- Houses the wiring beside a small stepper motor, and takes the pull of its cable.
- Datum: motor axis; heights from the mounting plate, which is 40 wide and ends at y −30.
- Motor: 39 diameter; flange 39 square and 2.2 high; its rear screws reach height 28.8.
- Plate: two M3 screws come up at x ±15.5, y −26.
- Circuit board: 23 x 19 x 1, upright, back face at y −24, two M2.5 screws at x ±9, height 6. Seven cores come from behind through a notch in its upper edge and fan out on its front.
- Cable gland: M8 x 1, height 18.3, pointing to −y; it also bonds the cable's screen to the box.
- Lid: 36.8 wide, 1.9 thick, back edge at y −28.4, two M2.5 at x ±15, y −19.2. It also covers the motor's end and should lie flush.
- Lab use; 450 a year.

A metal box continues the cable's screen and takes the gland's thread, which is cut after anodising so that the two make contact. Milling from 6061 bar suits 450 a year without a mould.

The height follows from the motor: 28.8 mm to its rear screws, 0.3 mm of air and the 1.9 mm lid make 31 mm. The side toward the motor is left open and scooped to 19.8 mm radius, 0.3 mm clear of the motor, so the two sit close together. A notch 2.8 mm high clears the flange.

Inside, a room 24 mm wide takes the 23 mm board. Its back wall is 6 mm thick, enough for the board's blind screw holes. Behind the board a channel 13 mm wide cuts the wall to 3 mm: that gives the cores room to part before the notch and still leaves three turns of M8 x 1 for the gland. The lid lies in a recess with 0.1 mm of play.

The part in FreeCAD (millimetres):

```python
"""Terminal box."""

import FreeCAD as App
import Part
from FreeCAD import Vector

PLATE_W = 40
PLATE_BACK = 30
PLATE_R = 2.5
BOX_H, BOX_FRONT, BOX_SCOOP, BOX_NOTCH, BOX_NOTCH_Y = 31, -5.5, 19.8, 2.8, -20.4
BOX_ROOM_W, BOX_LAND, BOX_WAY_W, BOX_WAY = 24, -24, 13, -27  # room for the board and its wires
BOX_HOLES, BOX_DEPTH = [(-15.5, -26), (15.5, -26)], 8.5
CAP_R = 18.4
CAP_BACK = 28.4
CAP_CORNER = 3.5
CAP_T = 1.9
CAP_PLAY = 0.1
CAP_HOLES, CAP_DEPTH = [(-15, -19.2), (15, -19.2)], 5.6
GLAND_Z = 18.3
GLAND_D = 8
JUNCTION_Z = 12.5
JUNCTION_DEPTH = 4.5
JUNCTION_HOLES = [(-9, -6.5), (9, -6.5)]


def rounded_block(width, back, front, radius, z, height):
    """A block with its two upright back edges rounded."""
    block = Part.makeBox(width, front - back, height, Vector(-width / 2, back, z))
    corners = [
        e for e in block.Edges
        if abs(e.CenterOfMass.y - back) < 1e-4 and abs(abs(e.CenterOfMass.x) - width / 2) < 1e-4
    ]
    return block.makeFillet(radius, corners)


def centred_box(width, depth, height):
    return Part.makeBox(width, depth, height, Vector(-width / 2, -depth / 2, 0))


box = rounded_block(PLATE_W, -PLATE_BACK, BOX_FRONT, PLATE_R, 0, BOX_H)
box = box.cut(Part.makeCylinder(BOX_SCOOP, BOX_H))
box = box.cut(centred_box(BOX_ROOM_W, -2 * BOX_LAND, BOX_H))
box = box.cut(centred_box(BOX_WAY_W, -2 * BOX_WAY, BOX_H))
box = box.cut(centred_box(PLATE_W, -2 * BOX_NOTCH_Y, BOX_NOTCH))  # clears the motor's flange
box = box.cut(rounded_block(2 * (CAP_R + CAP_PLAY), -(CAP_BACK + CAP_PLAY), 0,
                            CAP_CORNER + CAP_PLAY, BOX_H - CAP_T, CAP_T))
for x, y in BOX_HOLES:
    box = box.cut(Part.makeCylinder(3 / 2, BOX_DEPTH, Vector(x, y, 0)))
for x, y in CAP_HOLES:
    box = box.cut(Part.makeCylinder(2.5 / 2, CAP_DEPTH, Vector(x, y, BOX_H - CAP_T - CAP_DEPTH)))
for x, y in JUNCTION_HOLES:
    box = box.cut(Part.makeCylinder(2.5 / 2, JUNCTION_DEPTH, Vector(-x, BOX_LAND, JUNCTION_Z + y), Vector(0, -1, 0)))
box = box.cut(Part.makeCylinder(GLAND_D / 2, PLATE_BACK + BOX_WAY, Vector(0, BOX_WAY, GLAND_Z), Vector(0, -1, 0)))

result = box.removeSplitter()
Part.show(result)
```
